Barrel of a two-stage planetary gearbox; it must also serve both stages as their fixed ring. Positions run forward from its rear face. 3,000 a year.

- Rear: a 40 mm square adapter with a 33.98 mm spigot, 7.3 mm long, and four radial M3 threads at 4 mm, 90 degrees apart, for countersunk screws.
- Front: a flange meets it at 41.5 mm. Its spigot is 8 mm long and 30.54 mm at the root, for a press fit. Four 2 mm pins, at the same angles as the screws, stand 4 mm out of the flange on a 17.6 mm radius.
- Planets: 26 teeth, module 0.4, shift +0.5, axes 9.2 mm off centre; faces from 7.6 to 13.6 and from 18.3 to 26.3 mm. Each stage gives 5:1 from an 18-tooth sun.
- A 29 mm carrier turns between 26.4 and 32.9 mm.
- Torque: 18 N m while accelerating, 29 at peak.
- Greased inside, about 95 °C; room 50 mm square.

5:1 from an 18-tooth sun needs 72 ring teeth. Both stages have the same gears, so one band of teeth from 7.8 to 25.9 mm serves them both, and one broach cuts it. For the broach to run through, both end bores must be wider than the 30.2 mm root circle: they are 34 mm at the rear and 30.5 mm at the front. The front bore also clears the carrier by 0.75 mm all round.

With the teeth cut straight into the barrel, the whole piece must harden well, hence 42CrMo4. It is turned from tube to 40 mm, broached, hardened and ground in the seats. Behind the tooth roots 4.9 mm of wall remains.

At peak each flange pin takes 29 / (4 x 0.0176) = 412 N. The pin holes are 4.6 mm deep, so the pins don't bottom, and have about 1.4 mm of steel on either side. Four countersunk 3.2 mm holes take the radial screws.

CAD program (CadQuery, mm):

```python
"""Ring gear housing."""

from math import acos, cos, degrees, radians, sin, tan
import cadquery as cq

FRAME = 40
EDGE = 0.3  # lead-in on turned edges
ADAPTER_L = 28
JOINT_D, ADAPTER_SPIGOT_L = 34, 7.3
RADIAL_SCREW_AT, RADIAL_SCREWS, RADIAL_HOLE_D, RADIAL_HEAD_D, RADIAL_HEAD_R = 32, 4, 3.2, 5.6, 19.8
SPRING_PIN_D = 2
MODULE, PRESSURE_ANGLE, RING_THINNING = 0.4, 20, 0.024
RING_TEETH = 72
PLANET_SHIFT, RING_ADDENDUM, DEDENDUM = 0.5, 0.8, 1.25
FIRST_FACE = 6
SECOND_FACE = 8
END_PLAY = 0.1
FIRST_CARRIER_T = 4
THRUST_T = 0.5
THRUST_AT = 35
FIRST_PLANET_AT = THRUST_AT + THRUST_T + END_PLAY
FIRST_CARRIER_AT = FIRST_PLANET_AT + FIRST_FACE + END_PLAY
SECOND_SUN_AT = FIRST_CARRIER_AT + FIRST_CARRIER_T
SECOND_PLANET_AT = SECOND_SUN_AT + THRUST_T + END_PLAY
OUTPUT_AT = SECOND_PLANET_AT + SECOND_FACE + END_PLAY
RING_L = 41.5
RING_TEETH_FROM, RING_TEETH_TO = ADAPTER_SPIGOT_L + 0.5, OUTPUT_AT - ADAPTER_L - 0.5
FLANGE_SEAT_D = 30.5
FLANGE_PINS = 4
FLANGE_PIN_R = 17.6
RING_PIN_DEPTH = 4.6
PIN_HOLE_MOUTH_D = 2.4
DRILL_POINT = tan(radians(20))  # length of a 140 degree point, per mm of radius


def polar(r, angle):
    return r * cos(radians(angle)), r * sin(radians(angle))


def tooth_r(teeth, height):
    """The radius that lies so many modules outside a gear's shifted datum circle."""
    return MODULE * (teeth / 2 + PLANET_SHIFT + height)


def flank_angle(teeth, r, thinning):
    """Degrees from a tooth's middle to its involute flank at radius r."""
    pitch_r, involute = MODULE * teeth / 2, lambda a: tan(a) - a
    base_r = pitch_r * cos(radians(PRESSURE_ANGLE))
    widening = 2 * PLANET_SHIFT * MODULE * tan(radians(PRESSURE_ANGLE)) - thinning
    return 90 / teeth + degrees(involute(radians(PRESSURE_ANGLE)) - involute(acos(min(base_r / r, 1))) + widening / 2 / pitch_r)


def gear_outline(teeth):
    """The room inside the ring's involute teeth, the first on +x."""
    step = 360 / teeth
    low, high = tooth_r(teeth, -RING_ADDENDUM), tooth_r(teeth, DEDENDUM)
    mid = (low + high) / 2
    foot, waist, tip = (flank_angle(teeth, r, -RING_THINNING) for r in (low, mid, high))
    outline = cq.Workplane("XY").moveTo(*polar(low, -foot))
    for middle in (k * step for k in range(teeth)):
        outline = (
            outline
            .threePointArc(polar(mid, middle - waist), polar(high, middle - tip))
            .threePointArc(polar(high, middle), polar(high, middle + tip))
            .threePointArc(polar(mid, middle + waist), polar(low, middle + foot))
            .threePointArc(polar(low, middle + step / 2), polar(low, middle + step - foot))
        )
    return outline.close()


def spring_pin_hole(depth):
    """A blind drilled hole down from z = 0, with its lead-in and its drill's point."""
    r, mouth = SPRING_PIN_D / 2, PIN_HOLE_MOUTH_D / 2
    return (
        cq.Workplane("XZ")
        .polyline([(0, 0), (mouth, 0), (r, r - mouth), (r, -depth), (0, -depth - r * DRILL_POINT)])
        .close()
        .revolve(360, (0, 0, 0), (0, 1, 0))
        .val()
    )


proud = FRAME / 2 - RADIAL_HEAD_R
ring = (
    cq.Workplane("XY")
    .circle(FRAME / 2)
    .extrude(RING_L)
    .faces("<Z").workplane().hole(JOINT_D, RING_TEETH_FROM)
    .faces(">Z").workplane().hole(FLANGE_SEAT_D, RING_L - RING_TEETH_TO)
    .faces("<Z or >Z").edges().chamfer(EDGE)
    .cut(gear_outline(RING_TEETH).extrude(RING_L))
)

for k in range(RADIAL_SCREWS):
    angle = k * 360 / RADIAL_SCREWS
    seat = cq.Plane(
        origin=(*polar(FRAME / 2, angle), RADIAL_SCREW_AT - ADAPTER_L),
        xDir=(0, 0, 1),
        normal=(*polar(1, angle), 0),
    )
    ring = ring.copyWorkplane(cq.Workplane(seat)).cskHole(RADIAL_HOLE_D, RADIAL_HEAD_D + 2 * proud, 90, 5)

pin_hole = spring_pin_hole(RING_PIN_DEPTH)
pin_holes = (
    cq.Workplane("XY", origin=(0, 0, RING_L))
    .polarArray(FLANGE_PIN_R, 0, 360, FLANGE_PINS)
    .eachpoint(lambda loc: pin_hole.moved(loc), True)
)

result = ring.cut(pin_holes)
```
